Two ball check valves refill the chambers of a prosthetic knee's damper. In each, something must limit the ball's lift and hold the upper end of its spring without choking the oil.

Datum: the shoulder where the valve's 7 mm bore meets its 5 mm outlet above.

- The 6 mm ball rests on the edge of a 3.5 mm hole. Its top is then 5.06 mm below the shoulder.
- It should lift far enough to open at least the area of that hole, and no more than 1.5 mm.
- Spring: 0.4 mm wire, 6 mm outside, 5.9 mm free. It stands on the ball and should be about 5.35 mm long with the valve shut.
- The part is dropped in from below before spring and ball.
- Oil, −15 to 90 °C; the ball strikes it at every step.
- 6,000 a year.

The hole's area is 9.6 mm². A lift of 1.3 mm opens about 10.7 mm² round the ball, so I stop it there.

A flat blade standing on edge across the bore does everything and blocks little. It is laser cut from 1 mm stainless 304 sheet and tumbled to take off the burr; a turned stop would need cross drilling to let the oil past.

The blade is a small cross. A tang 4.7 mm wide reaches 1.2 mm into the 5 mm outlet and centres it. Two arms, 6.6 mm across and 1.2 mm high, rest against the shoulder, and the spring pushes on their underside. A 2 mm wide stem runs down inside the spring to 3.76 mm below the shoulder, where the ball meets it.

The tang leaves about 15 mm² of the outlet open, more than the seat's hole. The spring holds the blade in place, so it needs no fixing.

The part in OpenSCAD (millimetres):

```openscad
// Check stop, drawn flat: Y points up the bore from the shoulder, Z through the sheet.
//
// SEAT_TOP (the edge under the ball) and CHECK_TOP (the shoulder) are heights above the damper's lower pin.

$fn = 96;

RETURN_D = 3.5;
CHECK_D = 7;
CHECK_TOP = 19;
SEAT_TOP = 8.5;
CHECK_BALL = 6;
CHECK_BALL_Z = SEAT_TOP + sqrt(pow(CHECK_BALL, 2) - pow(RETURN_D, 2)) / 2;
CHECK_OUTLET = 5;
CHECK_LIFT = 1.3;
BLADE_T = 1;
BLADE_ARM = 1.2;

module check_stop_sketch() {
    stem = CHECK_BALL_Z + CHECK_BALL / 2 + CHECK_LIFT - CHECK_TOP;
    arm = CHECK_D / 2 - 0.2;
    tang = CHECK_OUTLET / 2 - 0.15;
    half = [
        [1, stem], [1, -BLADE_ARM], [arm, -BLADE_ARM],
        [arm, 0], [tang, 0], [tang, BLADE_ARM]
    ];
    polygon(concat(
        half,
        [for (i = [len(half) - 1 : -1 : 0]) [-half[i][0], half[i][1]]]
    ));
}

linear_extrude(height = BLADE_T)
    check_stop_sketch();
```
